- Closes a notch in a robot's round skin and aims a depth camera upward through it.
- Datum: the body's axis and the floor.
- Skin: outer radius 225, top at 240. Seen from ahead, the notch runs from 201 high in the middle to 240 high at 92 mm on each side. That is where a plane leaning back 1 in 2 cuts the skin.
- Camera: 70 × 20 × 22 deep, 55 g, with an M3 thread in each end, 11 mm behind its front. It looks square to that plane, 27° above level, from 220 high at radius 212.
- Lenses: 13 mm across, 2 mm proud, at −25, 2 and 23 mm from its middle.
- A lid's straight edge stands behind, 201 mm ahead of the axis, from 237 to 240 high.
- 200 a year, wiped with wet cloths, visible.

If the face leans back 1 in 2, it meets the skin exactly along the notch and also points the camera up by 27°. One flat, 3 mm thick plate therefore sets the aim and closes the hole. It lies 0.5 mm behind the skin's surface, so the skin's edge frames it. At the top its back just clears the lid. The plate fills the notch right to its upper corners, 92 mm out on each side: one 172 mm wide would leave a gap 6 mm wide and 5 mm high at each, open to sight and to water from the cloth.

The lens holes are 14 mm across. The lenses stand 2 mm into a 3 mm plate, so a cloth wipes across the face without pressing on glass.

Two cheeks, 3 mm thick and 70.4 mm apart, reach back along the camera's ends. An M3 screw through each holds it, so the camera comes out without breaking the glued bezel loose. The cheeks leave the 70 mm camera 0.4 mm of play, as without it the print's error of about 0.3 mm and the paint could keep it from seating; the screws draw them in.

The curved outline and the cheeks would need a mould with awkward edges. At 200 a year I print it in PA12 and paint it, with the glue faces masked.

The part in CadQuery (millimetres):

```python
"""Camera bezel. The origin is on the body's axis at the floor. Ahead is +x here; FRONT (+y) runs across the face."""

import math
import cadquery as cq

RIGHT = (1, 0, 0)
FRONT = (0, 1, 0)
CLEAR = {3: 3.4, 4: 4.5, 5: 5.5, 6: 6.6, 8: 8.5, 10: 10.5}

WALL = 3
BASE_R = 225
BASE_TOP = 240
RECESS_Z, RECESS_SLOPE, CAMERA_Z, LENS_D, LENSES = 201, 2, 221, 14, (-25, 2, 23)


def notch(r):
    """The recess's edge, carried square to the body's skin to radius r and closed above the base."""
    rise = RECESS_SLOPE * BASE_R
    arc = cq.Edge.makeEllipse(
        math.hypot(r, rise),
        r,
        cq.Vector(0, 0, RECESS_Z + rise),
        cq.Vector(rise, 0, r),
        cq.Vector(r, 0, -rise),
        -27,
        27,
    )
    return cq.Wire.assembleEdges([arc, cq.Edge.makeLine(arc.endPoint(), arc.startPoint())])


def recess():
    """What the slanted camera face takes off the base, with edges square to the skin."""
    return cq.Workplane(obj=cq.Solid.makeLoft([notch(BASE_R - 26), notch(BASE_R)], True))


BEZEL = cq.Plane(
    (BASE_R - 0.5 - (CAMERA_Z - RECESS_Z) / RECESS_SLOPE, 0, CAMERA_Z), FRONT, (RECESS_SLOPE, 0, 1)
)
CAMERA = (70, 20, 22)
CAMERA_PLAY = 0.4  # for the print's error and the paint; the screws draw the cheeks in

bezel = (
    cq.Workplane(BEZEL)
    .workplane(offset=-WALL)
    .box(184, 80, WALL, centered=(True, True, False))  # wider than the notch, whose edge bounds the plate
    .intersect(recess())
    .cut(cq.Workplane("XY", origin=(150, 0, BASE_TOP)).box(300, 400, 900, centered=(True, True, False)))
)

# cheeks for the camera
cheeks = (
    cq.Workplane(BEZEL)
    .workplane(offset=-1)
    .rarray(CAMERA[0] + CAMERA_PLAY + WALL, 1, 2, 1)
    .rect(WALL, 12)
    .extrude(-19)
)

lenses = cq.Workplane(BEZEL).pushPoints([(u, 0) for u in LENSES]).circle(LENS_D / 2).extrude(-WALL)

screws = (
    cq.Workplane(cq.Plane(BEZEL.toWorldCoords((0, 0, -WALL - CAMERA[2] / 2)), RIGHT, FRONT))
    .circle(CLEAR[3] / 2)
    .extrude(CAMERA[0] / 2 + 2 * WALL, both=True)
)

result = bezel.union(cheeks).cut(lenses).cut(screws)
```
